- Ends a sterile liquid line; receives a plug or the nose of another set.
- Datum: mouth face, z = 0, positive toward the tube.
- Nose: Ø9.6 mm to z = 1.5, Ø9.0 from 4.6 to 5.1, cone to Ø6.3 at 10.3, end at 14.8. O-ring 4 x 1.5 at z = 12, in a Ø4.1 groove.
- Latch: a plate 13.7 mm wide, z = 2.15 to 4.05, slides 1.3 mm across the axis. Two hooks, 15.4 mm across, must catch 4.6 mm beyond the axis. On the other side its spring presses at z = 5.3 and its stop lands, both 6.6 mm from the axis.
- Tube: 3.2 mm bore, 6.4 mm outside, tied.
- Pull 15 N; pressure 0.14 bar; water 0.4 L/min.
- Stiff, slow-flowing plastics need 0.9 mm of wall here.
- Wetted, gamma sterilised; 20,000 a year.

The socket guides a nose and a latch closely, so it needs a stiff plastic that shrinks little: polycarbonate, injection moulded. One core forms the socket, so no seam crosses the O-ring's path.

Its steps are 9.85, 9.25 and 6.55 mm, each 0.125 mm a side over the nose, and it is 15.1 mm deep. A long cone leads the O-ring into its seat, where it is squeezed by 18%.

A slot 14 x 2.2 mm crosses the 19 mm head at z = 2. Beyond 4.6 mm it opens to full width, which leaves two ledges for the hooks. The 2 mm in front of the slot carries the pull. Flats 6.6 mm from the axis take the spring and the stop.

The barb's crest is 4.1 mm. The 0.9 mm wall leaves a bore of only 1.9 mm, the narrowest place in the line; the flow has to be tested.

The model, in CadQuery:

```python
"""Coupling body."""

import cadquery as cq

BARB_L = 7
BARB_ROOT = 4.2
BARB_NECK = 3.5
BARB_CREST = 4.1
BARB_TIP = 3.2
CREST_Z = 4
HEAD_D, HEAD_FLAT, HEAD_L, BARREL_D, BARREL_END, BODY_L = 19, 6.6, 6, 13, 12.6, 17
LAND_D = 9.6
SHOULDER_D = 9
NOSE_D = 6.3
FIT = 0.25
COUPLING_BORE, COUPLING_NECK, COUPLING_TIP = 1.9, 3.75, 3.7  # the bore at its narrowest: polycarbonate won't fill a thinner barb
GUIDE_END, SEAL_Z, SOCKET_L = 5.6, 10.3, 15.1
SLOT_Z = 2
SLOT_T = 2.2
SLOT_W = 14
HOOK_X = -4.6
DRAFT, BLEND = 0.6, 0.5  # of moulded walls, and in their inside corners


def turned(*points):
    """A solid of revolution about Z from its (radius, height) outline; a third number rounds that corner."""
    corners = [p[:2] for p in points]
    outline = cq.Sketch().polygon(corners + corners[:1])
    for r, z, radius in (p for p in points if len(p) == 3):
        outline = outline.vertices(cq.selectors.NearestToPointSelector((r, z, 0))).fillet(radius).reset()
    return cq.Workplane("XZ").placeSketch(outline).revolve(360, (0, 0, 0), (0, 1, 0))


def barb(neck=BARB_NECK, tip=BARB_TIP):
    """Hose barb for 3.2 mm bore, standing on z = 0, not yet bored; its stem thickens toward the root, against a sideways pull."""
    return turned((0, 0), (BARB_ROOT / 2 + BLEND / 2, 0), (BARB_ROOT / 2, BLEND / 2, BLEND), (neck / 2, CREST_Z - 0.2),
                  (BARB_CREST / 2, CREST_Z), (tip / 2, BARB_L, 0.3), (0, BARB_L))


def socket():
    """The coupling's bore: a chamfered mouth, a guide behind the slot, a long lead-in for the O-ring, its seat, and the way through the barb."""
    mouth, guide, seat, end = (LAND_D + FIT) / 2, (SHOULDER_D + FIT) / 2, (NOSE_D + FIT) / 2, BODY_L + BARB_L
    return turned((0, 0), (mouth + 0.5, 0), (mouth + 0.01, 0.5), (mouth - 0.01, SLOT_Z), (guide + 0.01, SLOT_Z + SLOT_T), (guide - 0.01, GUIDE_END),
                  (seat + 0.02, SEAL_Z, 2), (seat - 0.03, SOCKET_L, 0.3), (COUPLING_BORE / 2 + 0.08, SOCKET_L + 0.4, 1), (COUPLING_BORE / 2, end), (0, end))


def latch_slot():
    """Across the head; on the far side it widens to two ledges, behind which the latch's hooks lie sunk."""
    up = (True, True, False)
    ledges = cq.Workplane("XY", origin=(HOOK_X - HEAD_D / 2, 0, SLOT_Z)).box(HEAD_D, HEAD_D, SLOT_T, centered=up)
    return cq.Workplane("XY", origin=(0, 0, SLOT_Z)).box(HEAD_D, SLOT_W, SLOT_T, centered=up).union(ledges)


head = (
    cq.Sketch()
    .circle(HEAD_D / 2)
    .rect(2 * HEAD_FLAT, 2 * HEAD_D, mode="i")
    .vertices()
    .fillet(2)
    .reset()
)
barrel = turned((0, 0), (BARREL_D / 2, 0), (BARREL_END / 2, BODY_L, 0.8), (0, BODY_L))

result = (
    cq.Workplane("XY")
    .placeSketch(head)
    .extrude(HEAD_L, taper=DRAFT)
    .union(barrel)
    .union(barb(COUPLING_NECK, COUPLING_TIP).translate((0, 0, BODY_L)))
    .cut(socket())
    .cut(latch_slot())
)
```
